This arm joins the right end of a cable bar to a patch panel: it turns on the bar for packing, then pushes onto the panel from behind and snaps fast by hand. On the bar it is fixed to a 4 mm rivet tail, lies on the bar's upper face and is stopped square by an edge 4.7 mm outboard of the rivet and 30 mm behind it. The bar ends 10 mm outboard of the rivet; when the arm is folded, its tip rests on the bar's front edge, 3.7 mm behind the rivet. The rivet stands 52.5 mm behind the panel's face (here always the rear side of its 1.2 mm sheet, where the arm's tip rests), and the bar's upper face 7 mm above the panel's midline. The panel's flanges are 40.94 mm apart inside and 43.66 mm outside; from the rivet, their ends lie 11 mm outboard near the face, and from 3.1 mm behind it step out to 12.6 mm as hooks, with sloped rear corners. The arm carries half of 25 N of cables, hung up to 77 mm behind the face. 100,000 a year.

I make the arm from 1.2 mm DC01 steel in a progressive die, powder coated: a plate standing between the flanges, with a foot bent inward onto the bar.

The plate is 40.5 mm wide, and its edges taper by 1 mm toward the tip to find their way in. Two lugs, 2.4 mm long and 43.5 mm high overall, pass over the flanges' ends and drop 1.5 mm behind the hooks. Under load the upper lug holds 12.5 x 77 / 42 = 23 N, about 38 MPa in bending.

Snapping on is harder. With a rigid root, 1.5 mm of spread over 37 mm would mean about 400 MPa, above yield. The foot twists and takes a share, and a round notch in front of it spreads the strain, but I expect a small set at the first fitting. Samples must show that the lugs still hold.

The foot's narrow head reaches back to meet the stop. A pressed rib, 0.8 mm high, runs along the plate.

The model, in OpenSCAD:

```openscad
/* Right arm. It fits between the panel's flanges. Stopped square, it springs over their ends with about 35 N, and its two lugs snap into the notches.
Drawn standing on its tip: X runs outboard from the rivet, Y down from the foot's upper face, and Z rearward from the rear side of the panel's sheet. */

$fn = 192;
eps = 0.01;

SHEET = 1.2;
BEND_R = 0.8;
HEIGHT = 43.5;
NOTCH_X = 218;
PIVOT_X = 207;
PIVOT_Z = 52.5;
ARM_H = 87.5;
ARM_FRONT = -12;
ARM_W = 40.5;
ARM_WAIST = 46.5;
ARM_TOP_Y = 14.5;
BELLY_Z = 34;
BELLY_R = 20;
LUG = 2.4;
LUG_GAP = 0.1;
RECESS = [24, 2.7];
ARM_LEAD = [1, 11];        // both edges taper toward the lugs, and so find their way between the flanges
ARM_FOOT_X = -7.5;
ARM_FOOT_LOW = 40.7;
ARM_FOOT_HIGH = 62.5;
ARM_RELIEF = [5, 2.5];     // a round notch under the foot spreads the strain where the arm springs
NECK_X = 7.5;
HEAD_X = 4.7;
HEAD_Z = 76.5;
BEAD_Y = 14;
BEAD_Z = 41.5;
BEAD_L = 45;
BEAD_W = 2.4;
BEAD_H = 0.8;
RIVET_TAIL = 4;
HOLE_PLAY = 0.4;
MID = HEIGHT / 2;
BEND_OUT = SHEET + BEND_R;

function unit(v) = v / norm(v);

// Points of one corner [x, y, radius], sharp if the radius is 0.
function rounded(before, corner, after) =
    let (point = [corner.x, corner.y], radius = corner[2])
    radius == 0 ? [point] :
    let (
        back = unit([before.x, before.y] - point),
        ahead = unit([after.x, after.y] - point),
        half = acos(back * ahead) / 2,
        middle = point + unit(back + ahead) * radius / sin(half),
        start = point + back * radius / tan(half) - middle,
        first = atan2(start.y, start.x),
        turn = (cross(back, ahead) < 0 ? 1 : -1) * (180 - 2 * half),
        steps = ceil($fn * abs(turn) / 360)
    )
    [for (i = [0 : steps])
        let (a = first + turn * i / steps)
        middle + radius * [cos(a), sin(a)]];

// A closed outline from corners [x, y, radius].
module outline(corners) {
    n = len(corners);
    polygon([for (i = [0 : n - 1])
        each rounded(corners[(i + n - 1) % n], corners[i], corners[(i + 1) % n])]);
}

// Corners of the +x half, followed by their mirror image.
function symmetric(half) =
    concat(half, [for (i = [len(half) - 1 : -1 : 0]) [-half[i].x, half[i].y, half[i][2]]]);

ARM_HOLE = RIVET_TAIL + HOLE_PLAY;
ARM_X = NOTCH_X + LUG_GAP + SHEET - PIVOT_X;
ARM_REAR = ARM_FRONT + ARM_W;
ARM_MID = ARM_FRONT + ARM_W / 2;
ARM_TIP = [for (corner = symmetric([
    [ARM_W / 2, ARM_LEAD[1], 0],
    [ARM_W / 2 - ARM_LEAD[0], LUG, 0.5],
    [MID, LUG, 0.5],
    [MID, 0, 0.5],
    [RECESS[0] / 2, 0, 0.6],
    [RECESS[0] / 2, RECESS[1], 0.6]
])) corner + [ARM_MID, 0, 0]];
ARM_BACK = [
    [BEND_OUT, ARM_H, 0],
    [ARM_TOP_Y, ARM_H, 4],
    [ARM_REAR, ARM_WAIST, 10]
];
ARM_BELLY = [
    [ARM_FRONT, BELLY_Z, BELLY_R],
    [ARM_RELIEF[0], ARM_FOOT_LOW - ARM_RELIEF[1], SHEET],
    [ARM_RELIEF[0], ARM_FOOT_LOW, SHEET],
    [BEND_OUT, ARM_FOOT_LOW, 0]
];
ARM_FOOT = [
    [ARM_X - BEND_OUT, ARM_FOOT_LOW, 0],
    [ARM_FOOT_X, ARM_FOOT_LOW, 5],
    [ARM_FOOT_X, ARM_FOOT_HIGH, 1],
    [NECK_X, ARM_FOOT_HIGH, 1],
    [NECK_X, HEAD_Z, 1],
    [HEAD_X, HEAD_Z, 1],
    [HEAD_X, ARM_H, 1],
    [ARM_X - BEND_OUT, ARM_H, 0]
];

// the pressed rib
module rib() {
    rotate([90, 0, 90])
        translate([BEAD_Y, BEAD_Z, -eps])
            hull()
                for (side = [-1, 1])
                    translate([0, side * (BEAD_L - BEAD_W) / 2, 0])
                        cylinder(h = BEAD_H + eps, r1 = BEAD_W / 2 + BEAD_H + eps, r2 = BEAD_W / 2);
}

module plate() {
    difference() {
        union() {
            translate([ARM_X - SHEET, 0, 0])
                rotate([90, 0, 90])
                    linear_extrude(height = SHEET)
                        outline(concat(ARM_BACK, ARM_TIP, ARM_BELLY));
            translate([ARM_X, 0, 0]) rib();
        }
        translate([ARM_X - SHEET, 0, 0]) rib();
    }
}

// the square bend between plate and foot, its ends sunk into both
module bend() {
    translate([ARM_X - BEND_OUT, BEND_OUT, ARM_FOOT_LOW])
        linear_extrude(height = ARM_H - ARM_FOOT_LOW)
            outline([
                [-eps, -BEND_OUT, 0],
                [BEND_OUT, -BEND_OUT, BEND_OUT],
                [BEND_OUT, eps, 0],
                [BEND_R, eps, 0],
                [BEND_R, -BEND_R, BEND_R],
                [-eps, -BEND_R, 0]
            ]);
}

module foot() {
    translate([0, SHEET, 0])
        rotate([90, 0, 0])
            linear_extrude(height = SHEET)
                difference() {
                    outline(ARM_FOOT);
                    translate([0, PIVOT_Z]) circle(d = ARM_HOLE);
                }
}

union() {
    plate();
    bend();
    foot();
}
```
